Each end of a motor-driven sweep is marked by an optical slot sensor. Design the vane that interrupts its light.

Measure along the travel from the saddle's middle, and height from the beam's underside.
- The saddle has a flat side with M3 threads at 8.5 and 19.5 mm from its middle, both at height 43.5.
- The sensor's slot is 5 mm wide, open at the top, and reaches from height 22 to 33. The saddle's flat side is level with a point 1.75 mm inside it.
- The sensor's centre is 4 mm from the saddle's middle when the saddle is at the end of its stroke, on the same side as the threads. The light must be cut 1 mm further on, and stay cut for 4 mm more.
- Speed is up to 40 mm/s, in rust dust.
- 400 a year.

A flat vane is enough: 18 x 22 mm, laser-cut from 1.5 mm DC01 sheet, tumbled and painted black against rust.

Screwed to the saddle's side, it runs in the middle of the 5 mm slot with 1.75 mm on each side. Its lower edge is at height 26, so it reaches 7 mm into the slot and stays 4 mm off the floor, where dust collects.

Along the travel it spans 5 to 23 mm from the saddle's middle. The leading edge, at 5 mm, meets the sensor's centre 1 mm past the stroke. The 18 mm length then covers the last 4 mm of overrun with plenty left, and also holds both screws. Two screws keep the edge upright, which one would not. Their 3.4 mm holes allow a little adjustment. Corners have a 1 mm radius.

CAD program (CadQuery, mm):

```python
"""Flag. Lies on XY: x along the beam, y up."""

import cadquery as cq

CLEAR = {3: 3.4, 4: 4.5, 5: 5.5, 6: 6.6, 8: 9}
SADDLE_L = 60
FLAG_T, FLAG_L, FLAG_H = 1.5, 18, 22
FLAG_Y, FLAG_Z = 16, 26
FLAG_BOLT_Z, FLAG_BOLTS_Y = 43.5, (10.5, 21.5)

FLAG_BOLTS = [(y - SADDLE_L / 2, FLAG_BOLT_Z) for y in FLAG_BOLTS_Y]

flag = (
    cq.Workplane("XY")
    .center(FLAG_Y - SADDLE_L / 2, FLAG_Z + FLAG_H / 2)
    .rect(FLAG_L, FLAG_H)
    .extrude(FLAG_T)
    .edges("|Z")
    .fillet(1)
)
bolt_holes = cq.Workplane("XY").pushPoints(FLAG_BOLTS).circle(CLEAR[3] / 2).extrude(FLAG_T)

result = flag.cut(bolt_holes)
```
